Inside each wheel of a small rover a fixed part must hold the gearmotor and carry the wheel's bearings round it; six are needed a year. With distances outboard from the tyre's middle, the supporting strut's foot is a bar 19 mm wide with its outer face at -26 mm, a 12 mm wire hole on the axis and M3 clearance holes 17.6 mm above and below; two 30 x 37 x 4 mm bearings have their inboard faces at -15 and 6; the motor is 22 mm in diameter and 54.5 mm long, enters from inboard, and has its face at 33 with a 12 mm boss and four M2 threads on a 17 mm circle. The turning rim has a recess 48 mm across, with its floor at -18.4, and the turning parts leave 34 mm of diameter free beyond the outer bearing; loads are 40 N sideways at the tyre's foot (46 mm radius), 56 N pushing inboard and 1 N m of motor reaction, in sand and grit.

Motor and bearings share one axis and nearly the same length, so the motor goes inside a tube and the bearings run on its outside. The tube is turned from 6061 with a 22.3 mm bore and a 2.5 mm end wall, to which the motor is screwed.

The seats are 30 mm h6. The inner bearing rests against a 32 mm shoulder at -15, which takes the 56 N push. A groove outboard of the other holds a retaining ring. The 40 N side load makes 1.85 N m, or 88 N on each bearing. Between the seats the tube is relieved to 25 mm, so the bearings slide on easily.

A 1.5 mm deep slot, 19.1 mm wide, straddles the strut's foot. It takes the motor's reaction, so the two M3 screws only clamp.

Coarse grit is kept from the bearings by a 46.8 mm lip standing in the rim's recess. It leaves 0.6 mm on both faces and rubs on nothing. The bore widens to 29 mm inboard, which gives room for the motor's wires. But the 19 mm foot doesn't cover this mouth: on each side of it an opening 5 mm wide and 22 mm high would let sand and grit in to the motor's back and terminals. So before the sleeve is screwed to the strut, a disc of closed-cell foam, 30 mm across and 6 mm thick and slit for the wires, is pressed into the mouth. The foot squeezes it into the 4.5 mm behind the motor, and beside the foot it fills the mouth to its rim.

CAD program (build123d, mm):

```python
"""Motor sleeve."""

import math
from build123d import *

CLEAR = {2: 2.4, 3: 3.4, 4: 4.5, 5: 5.5}
LEAD_IN = 0.3
B6706_BORE = 30
B6706_WIDTH = 4
B6706_INNER_LAND = 32
RIM_RECESS_D, RIM_WEB, LABYRINTH = 48, -18.4, 0.6  # the sleeve's lip keeps this gap to recess and web, and touches neither
BEARING_AT = (-15, 6)  # inboard faces of the two wheel bearings
RIM_SHOULDER = (BEARING_AT[0] + B6706_WIDTH, BEARING_AT[1])  # they are pressed against it from both sides
RING_GROOVE = 0.8
RING_DEPTH = 0.5
RING_AT = BEARING_AT[1] + B6706_WIDTH + 0.05
MOTOR_FACE = 33
MOTOR_BOSS = 12
MOTOR_PCD = 17
SLEEVE_PILOT = MOTOR_BOSS + 0.1
SLEEVE_FLANGE_D, SLEEVE_FACE, SLEEVE_FLANGE_END = 43, -27.5, RIM_WEB - LABYRINTH
SLEEVE_LIP_D, SLEEVE_LIP_AT = RIM_RECESS_D - 2 * LABYRINTH, SLEEVE_FLANGE_END - 2
SLEEVE_BORE, SLEEVE_NOSE_D, SLEEVE_NOSE_AT, SLEEVE_END = 22.3, 25, 12.5, 35.5
SLEEVE_WAIST = (RIM_SHOULDER[0] + 0.5, RIM_SHOULDER[1] - 0.5)  # relieved between the bearings
SLEEVE_MOUTH_D, SLEEVE_MOUTH_END = 29, -17  # a slit foam disc, 30 x 6, shuts the mouth behind the motor
SLEEVE_KEY_DEPTH, SEAT_PLAY, SLEEVE_SCREW_R = 1.5, 0.1, 17.6  # slot for the strut's foot and its two screws
STRUT_WIDTH = 19
UP, DOWN = (Align.CENTER, Align.CENTER, Align.MIN), (Align.CENTER, Align.CENTER, Align.MAX)


def polar(r, degrees):
    return r * math.cos(math.radians(degrees)), r * math.sin(math.radians(degrees))


def rounded(points, radii):
    """A polygon, with the corners that radii names rounded."""
    with BuildSketch(mode=Mode.PRIVATE) as shape:
        Polygon(*points, align=None)
        for corner, radius in radii.items():
            fillet(shape.vertices().sort_by_distance(points[corner])[0], radius)
    face = shape.sketch.face()
    return face if face.normal_at().Z > 0 else -face


def turned(profile):
    """Adds the solid that a profile of (radius, z) gives about the z axis."""
    revolve(Plane.XZ * rounded(profile, {}), Axis.Z)


def groove(d, start, end):
    """Cuts a turned piece down to d between two heights."""
    revolve(Plane.XZ * rounded([(d / 2, start), (d, start), (d, end), (d / 2, end)], {}), Axis.Z, mode=Mode.SUBTRACT)


def holes(plane, places, d, depth=None):
    """Round holes that run in against the plane's normal; without a depth they go right through."""
    with Locations(plane), Locations(*places):
        Cylinder(d / 2, depth or 1000, align=DOWN if depth else Align.CENTER, mode=Mode.SUBTRACT)


SLEEVE_OUTSIDE = [(SLEEVE_NOSE_D / 2 - LEAD_IN, SLEEVE_END), (SLEEVE_NOSE_D / 2, SLEEVE_END - LEAD_IN), (SLEEVE_NOSE_D / 2, SLEEVE_NOSE_AT),
                  (B6706_BORE / 2 - 0.5, SLEEVE_NOSE_AT), (B6706_BORE / 2, SLEEVE_NOSE_AT - 0.5), (B6706_BORE / 2, BEARING_AT[0]), (B6706_INNER_LAND / 2, BEARING_AT[0]),
                  (B6706_INNER_LAND / 2, SLEEVE_FLANGE_END), (SLEEVE_LIP_D / 2, SLEEVE_FLANGE_END)]
SLEEVE_FLANGE = [(SLEEVE_LIP_D / 2, SLEEVE_LIP_AT), (SLEEVE_FLANGE_D / 2, SLEEVE_LIP_AT), (SLEEVE_FLANGE_D / 2, SLEEVE_FACE)]
SLEEVE_INSIDE = [(SLEEVE_MOUTH_D / 2, SLEEVE_FACE), (SLEEVE_MOUTH_D / 2, SLEEVE_MOUTH_END), (SLEEVE_BORE / 2, BEARING_AT[0] + 2), (SLEEVE_BORE / 2, MOTOR_FACE), (SLEEVE_PILOT / 2, MOTOR_FACE)]
SLEEVE_SCREWS = [(0, -SLEEVE_SCREW_R), (0, SLEEVE_SCREW_R)]
MOTOR_SCREWS = [polar(MOTOR_PCD / 2, 45 + 90 * k) for k in range(4)]

with BuildPart() as sleeve:
    turned(SLEEVE_OUTSIDE + SLEEVE_FLANGE + SLEEVE_INSIDE + [(SLEEVE_PILOT / 2, SLEEVE_END)])
    groove(B6706_BORE - 2 * RING_DEPTH, RING_AT, RING_AT + RING_GROOVE)  # for the retaining ring
    groove(SLEEVE_NOSE_D, *SLEEVE_WAIST)
    with Locations((0, 0, SLEEVE_FACE)):  # keys the sleeve to the strut's foot
        Box(STRUT_WIDTH + SEAT_PLAY, 2 * SLEEVE_FLANGE_D, SLEEVE_KEY_DEPTH, align=UP, mode=Mode.SUBTRACT)
    holes(Plane.XY.offset(SLEEVE_FLANGE_END), SLEEVE_SCREWS, 3, SLEEVE_FLANGE_END - SLEEVE_FACE)
    holes(Plane.XY.offset(SLEEVE_END), MOTOR_SCREWS, CLEAR[2], SLEEVE_END - MOTOR_FACE)

result = sleeve.part
```
